Under a wall-hung mains unit is an opening through which the fitter wires the terminals. It needs a hatch that keeps fingers out (IP20) and comes off while the cables stay connected.

Measure from the middle of the unit's rear edge, on the underside of its steel shelf. The opening is 120 mm wide and runs 113 mm forward from that edge. M3 threads lie 66.5 mm to each side, 19.5 and 99.5 mm forward. Two cables with 16 mm sheaths pass at 31 mm to each side, 11.8 mm forward. Each wears a rubber grommet with a groove 25 mm across and 1.5 mm wide, which the hatch must hold.

Air slots in the shelf begin 72.5 mm from the middle, and screw heads 125 mm forward. The cover's rim ends 5 mm below the shelf. The hatch must be earthed. Volume: 3,000 a year.

What shapes this plate is that it has to come away from two connected cables. Closed holes would trap them, so each grommet sits in a 25 mm seat that opens to the rear edge through a 22 mm neck. A 16 mm cable passes the neck freely. The grommet is held by 1.5 mm on each side, and squeezes out when the hatch is drawn forward. The corners of the necks are rounded to 2 mm, so they don't cut the rubber.

The plate is flat 1.5 mm DC01, which is the width of the grommet's groove. It is laser-cut, tumbled and powder-coated, and at 3,000 a year it needs no die. The coat is masked under the screws, which earth the hatch.

At 144 x 119 mm it laps the opening by 12 mm at the sides, where the screws are, and by 6 mm in front. It stops 0.5 mm short of the air slots. Four 3.4 mm holes take the M3 screws.

The model, in build123d:

```python
"""Hatch. y = 0 is the unit's rear edge, and forward is -y. z = 0 is the hatch's underside; its top, z = 1.5, lies against the shelf."""

import math
from build123d import *

SHEET = 1.5  # the hatch, and the unit's back
BLANK_R = 2  # corners of the necks
CLEAR_M3 = 3.4
HATCH, HATCH_R, HATCH_SCREWS = (144, 119), 4, (133, 80)
HATCH_NECK = 22  # the grommets sit in open slots, so the hatch comes off the connected cables
GROMMET_D = 25
P_CLIP_D = 16
P_CLIP_T = 0.8
P_CLIP_LINER = 1.5
CABLE_X, CABLE_Y = 31, -(SHEET + P_CLIP_T + P_CLIP_LINER + P_CLIP_D / 2)  # the cables rise along the inside of the unit's back, in rubber-lined P-clips


def grid(dx, dy, nx=2, ny=2, at=(0, 0)):
    return [(at[0] + (i - (nx - 1) / 2) * dx, at[1] + (j - (ny - 1) / 2) * dy) for i in range(nx) for j in range(ny)]


HATCH_HOLES = grid(*HATCH_SCREWS, at=(0, -HATCH[1] / 2))
GROMMET_HOLES = grid(2 * CABLE_X, 0, 2, 1, (0, CABLE_Y))

with BuildPart() as hatch:
    with BuildSketch() as blank:
        RectangleRounded(*HATCH, HATCH_R, align=(Align.CENTER, Align.MAX))
        with Locations(*GROMMET_HOLES):
            Circle(GROMMET_D / 2, mode=Mode.SUBTRACT)
            Rectangle(HATCH_NECK, GROMMET_D, align=(Align.CENTER, Align.MIN), mode=Mode.SUBTRACT)
        fillet([corner for corner in blank.vertices() if math.isclose(abs(abs(corner.X) - CABLE_X), HATCH_NECK / 2)], BLANK_R)
        with Locations(*HATCH_HOLES):
            Circle(CLEAR_M3 / 2, mode=Mode.SUBTRACT)
    extrude(amount=SHEET)

result = hatch.part
```
